A piston with a 19.94 mm stem pushes this part 14 mm forward inside a 44 mm bore, and it must drive six 12 mm balls outward to lock a tool of 120 kg to a robot. With its rear resting place as zero, the balls' row is at 17.3 mm, the stem's end at 3.2 mm, and a fixed boss 27 mm wide and 3 mm high surrounds the stem; the balls' centres must be free to come in to 23.8 mm off the axis at rest and must be clamped at 27.7 mm after about 12 mm of travel, each with 2 kN, from a piston force of 2,300 N. The tool must not drop if the air fails, the contacts are greased, and 300 are made a year.

Force and travel ask for different slopes. A 6° cone gives (2,300 / 6) / tan 10.6° = 2.05 kN a ball at friction 0.08, but over the whole 3.9 mm of ball travel it would need 37 mm of stroke. So a 45° nose and a 30° cone move the balls first, and the 6° cone clamps.

Between them lie a rounded crest of 42.8 mm and a waist of 42.0 mm. If the air fails and grease lets the cone slip, the balls settle in the waist, and the tool's weight keeps them behind the crest.

The point contacts call for 100Cr6 at 60 HRC, turned, hardened and ground, then oiled against rust. A 43.95 mm land at the rear centres the cam in its bore. A 29 mm recess clears the boss. A dish in the front takes the head of the M6 screw that holds the cam to the stem, through a 2.7 mm web.

CAD program (OpenSCAD, mm):

```openscad
// Cam.

$fn = 180;

CLEARANCE = 6.6;
LEAD_IN = 0.3;
FLOOR_R = 0.5;
CAM_H = 14.2;
CAM_RIM_D = 36.8;
CAM_RIM_R = 2.5;
NOSE_ANGLE = 45;
NOSE_D = 40.6;
NOSE_R = 3;
ENTRY_ANGLE = 30;
CREST_D = 43.1;
CREST_R = 3;
CATCH_ANGLE = 12;
WAIST_D = 41.9;
WAIST_R = 1;
RAMP_ANGLE = 20;
SHOULDER_D = 43.3;
SHOULDER_R = 2;
LOCK_ANGLE = 6;
CAM_D = 43.95;  // the land runs in the ground 44 mm bore and takes the balls' side load
DISH_D = 32;
DISH_FLOOR_D = 28;
DISH_FLOOR = 5.9;
DISH_R = 2.5;
DISH_EDGE_R = 0.5;
// clear the boss and the rounded corner at the bore's rear end
CAM_RECESS_D = 29;
CAM_RECESS = 3.2;
CAM_CHAMFER = 0.8;

// The points that replace corner p, between a and b, with an arc of radius r.
function fillet(a, p, b, r) =
    let (
        u = (a - p) / norm(a - p),
        v = (b - p) / norm(b - p),
        half = acos(u * v) / 2,
        centre = p + (u + v) / norm(u + v) * r / sin(half),
        start = p + u * r / tan(half) - centre,
        sweep = sign(cross(v, u)) * (180 - 2 * half),
        steps = ceil(abs(sweep) / 360 * $fn),
        from = atan2(start.y, start.x)
    )
    [for (i = [0:steps]) let (t = from + sweep * i / steps) centre + r * [cos(t), sin(t)]];

// A section to revolve about Z, from (radius, z, fillet radius) corners.
module half_section(corners) {
    n = len(corners);
    xy = [for (c = corners) [c[0], c[1]]];
    polygon([
        for (i = [0:n - 1])
            each corners[i][2] > 0
                ? fillet(xy[(i + n - 1) % n], xy[i], xy[(i + 1) % n], corners[i][2])
                : [xy[i]]
    ]);
}

// The height of a flank between two diameters, at an angle to the axis.
function drop(before, d, angle) = abs(d - before) / 2 / tan(angle);

// The cam's corners from its rim to its land.
nose_z = CAM_H - drop(CAM_RIM_D, NOSE_D, NOSE_ANGLE);
crest_z = nose_z - drop(NOSE_D, CREST_D, ENTRY_ANGLE);
waist_z = crest_z - drop(CREST_D, WAIST_D, CATCH_ANGLE);
shoulder_z = waist_z - drop(WAIST_D, SHOULDER_D, RAMP_ANGLE);
land_z = shoulder_z - drop(SHOULDER_D, CAM_D, LOCK_ANGLE);

r = CAM_D / 2;
hole = CLEARANCE / 2;
recess = CAM_RECESS_D / 2;

rotate_extrude()
    half_section([
        [DISH_D / 2, CAM_H, DISH_EDGE_R],
        [CAM_RIM_D / 2, CAM_H, CAM_RIM_R],
        [NOSE_D / 2, nose_z, NOSE_R],
        [CREST_D / 2, crest_z, CREST_R],
        [WAIST_D / 2, waist_z, WAIST_R],
        [SHOULDER_D / 2, shoulder_z, SHOULDER_R],
        [r, land_z, 0],
        [r, CAM_CHAMFER, 0],
        [r - CAM_CHAMFER, 0, 0],
        [recess + LEAD_IN, 0, 0],
        [recess, LEAD_IN, 0],
        [recess, CAM_RECESS, FLOOR_R],
        [hole, CAM_RECESS, 0],
        [hole, DISH_FLOOR, 0],
        [DISH_FLOOR_D / 2, DISH_FLOOR, DISH_R]
    ]);
```
